- Leads the current from the last cell of a battery row up to a bolted terminal.
- Origin: the centre of the cell's pole, on its top face. The pole is aluminium, 16 mm in diameter, and is laser-welded from above.
- The terminal is a brass face, 15 mm in diameter, with an M6 thread. It lies 37.5 mm along the row and 13.9 mm higher. A copper bar or cable lug is bolted on top, and can be taken off for service.
- The terminal's base begins 28.5 mm from the origin, below that brass face.
- 100 A continuous, at up to 57.6 V.
- The terminal slides along with the cell, so the distance between the two joints stays the same.
- An insulating cap with room for a bar 26 mm wide, ending 11 mm beyond the bolt, snaps over some of the terminals.
- Dry indoor air. 18,000 a year.

One end is welded to aluminium and the other is bolted under copper. I stamp the bar from aluminium 1050, which welds well to the pole, and plate its bolted end with nickel, because bare aluminium grows an oxide that spoils a bolted contact. The end over the pole is masked and stays bare on both faces, because nickel that melts into the weld makes it brittle.

- **Section:** 26 × 2 mm. The riser carries 100 A / 52 mm² = 1.9 A/mm², and the width suits the cap.
- **Shape:** a Z with two square bends of 2 mm inside radius. The riser stands 18.75 mm from the pole's centre, midway to the bolt. It clears the terminal's base by 8.7 mm and leaves both ends flat round their joints.
- **No flexible hump:** the terminal moves with the cell, so the bar has little to take up.
- **Ends:** both reach 11 mm past their centres, which covers the pole and the brass face.
- **Holes:** 4 mm over the pole, to aim the laser, and 6.6 mm for the M6 bolt.

The part in OpenSCAD (millimetres):

```openscad
// Terminal bar. From an end cell's pole (the origin) up to the terminal post.

$fn = 96;

FILM = 0.5;
CLEAR_6 = 6.6;
FLOOR = 15;
CELL_T = 50;
CELL_H = 116;
CELLS = 8;
POLE_H = 2.6;
CELL_PITCH = CELL_T + FILM;
CELL_Z = FLOOR + FILM;
POLE_TOP = CELL_Z + CELL_H + POLE_H;
ROW_X = -33;
ROW_L = CELLS * CELL_PITCH - FILM;
CELL_XS = [for (k = [0 : CELLS - 1]) ROW_X + (k - (CELLS - 1) / 2) * CELL_PITCH];
PAD_GAP = 6.5;
CARRIER_T = 2;
END_T = 12;
END_H = FILM + CELL_H + CARRIER_T;
END_SPAN = ROW_L + 2 * PAD_GAP + END_T;
END_XS = [ROW_X - END_SPAN / 2, ROW_X + END_SPAN / 2];
LINK_T = 2;
LINK_W = 26;
LINK_END = 11;
SIGHT_D = 4;
POST_H = 14.5;

reach = END_XS[1] - CELL_XS[CELLS - 1];
low = LINK_T / 2;
high = FLOOR + END_H + POST_H - POLE_TOP + LINK_T / 2;

function arc(c, r, from, to, steps = $fn / 4) =
    [for (i = [0 : steps]) let (a = from + (to - from) * i / steps) c + r * [cos(a), sin(a)]];

// The section of a sheet folded up at x and level again, from x0 at height z0 to x1 at height z1
// (middle line), with an inside radius of one thickness.
module bent(t, x0, z0, x, x1, z1) {
    c0 = [x - 1.5 * t, z0 + 1.5 * t];
    c1 = [x + 1.5 * t, z1 - 1.5 * t];
    polygon(concat(
        [[x0, z0 - t / 2]],
        arc(c0, 2 * t, -90, 0),
        arc(c1, t, 180, 90),
        [[x1, z1 - t / 2], [x1, z1 + t / 2]],
        arc(c1, 2 * t, 90, 180),
        arc(c0, t, 0, -90),
        [[x0, z0 + t / 2]]
    ));
}

// Cutter for a round hole through the sheet that lies at this place.
module pierce(d, place, depth = 3) {
    translate(place)
        cylinder(d = d, h = 2 * depth, center = true);
}

difference() {
    rotate([90, 0, 0])
        linear_extrude(height = LINK_W, center = true)
            bent(LINK_T, -LINK_END, low, reach / 2, reach + LINK_END, high);
    pierce(SIGHT_D, [0, 0, 0]);
    pierce(CLEAR_6, [reach, 0, high]);
}
```
